Design the sliding spool of a pneumatic glue valve. Moved down, it lets glue through the lower of two seals; on its return it must shut, then draw glue back so that the needle does not drip.

Positions with the valve shut, upward from the lower seal's underside:

- Lower seal: 3.95 mm bore, straight from 0.7 to 2.5 mm, coned open below.
- Glue inlet: centred at 8 mm, in a 5 mm channel that continues below the seal.
- Upper seal: the same bore, straight from 20.5 to 22.3 mm; never to open.
- Rod O-ring, 3.7 × 1.5 mm: 43 to 45 mm.
- Air piston: underside at 59.5 mm, with an M3 thread 6.3 mm deep.

Requirements:

- Stroke 3 mm downward, two shots a second.
- Push from the piston up to 92 N.
- Draw-back of at least 10 mm³.
- The seals are pushed on over the lower end.
- 300 a year.

The spool rubs in plastic and rubber seals at every shot, so it needs a hard, smooth surface that glue does not rust. Stainless 420 can be hardened. The spool is turned, its sealing length induction hardened, and its shank and cone ground.

The shank is 4 mm, slightly tight in the seals. Its head ends at 2 mm, so it laps the lower seal's straight bore by 1.3 mm. After sealing it still rises that far and draws back 12.6 × 1.3 = 16 mm³.

Above the head a waist of 2.4 mm runs from 3.8 to 8 mm. Moved down 3 mm, it stands in the seal and leaves a ring for the glue. At 92 N it carries 20 MPa. The full diameter returns at 10 mm, well below the upper seal.

A ground cone of about 10 degrees leads the head back into the seal without shaving it. The lower tip is tapered for fitting the seals. On top, an M3 stub with a 1 mm relief lets the shoulder seat on the piston.

CAD program (OpenSCAD, mm):

```openscad
// Valve spool. Its head comes back into the lower seal on a ground cone of 10 degrees.
//
// Heights count upward from 4.5 mm below the lower seal's underside, with the valve shut.

$fn = 96;

BORE_FLOOR = 65;
STROKE = 3;
SPOOL_D = 4;
WAIST_D = 2.4;
SPOOL_TIP = 3.5;
SPOOL_EDGE = 6.5;
WAIST = [8.3, 12.5];
PISTON_Z = BORE_FLOOR + STROKE;
SPOOL_RELIEF = [2.3, 1];  // diameter, height
HUB_H = 4;
SPOOL_TOP = PISTON_Z - HUB_H;
SPOOL_NECK = [
    [SPOOL_D / 2, SPOOL_EDGE],
    [SPOOL_D / 2 - 0.1, SPOOL_EDGE + 0.6],
    [WAIST_D / 2, WAIST[0]],
    [WAIST_D / 2, WAIST[1]],
    [SPOOL_D / 2, WAIST[1] + 2]
];
SPOOL = concat(
    [[SPOOL_D / 2 - 0.4, SPOOL_TIP], [SPOOL_D / 2, SPOOL_TIP + 1]],
    SPOOL_NECK,
    [
        [SPOOL_D / 2, SPOOL_TOP],
        [SPOOL_RELIEF[0] / 2, SPOOL_TOP],
        [SPOOL_RELIEF[0] / 2, SPOOL_TOP + SPOOL_RELIEF[1]],
        [1.5, SPOOL_TOP + SPOOL_RELIEF[1]],
        [1.5, SPOOL_TOP + 5],
        [1.1, SPOOL_TOP + 5.4]
    ]
);

// Revolves [radius, height] points about z, closed along the axis.
module turned(profile) {
    rotate_extrude()
        polygon(concat(
            [[0, profile[0][1]]],
            profile,
            [[0, profile[len(profile) - 1][1]]]
        ));
}

turned(SPOOL);
```
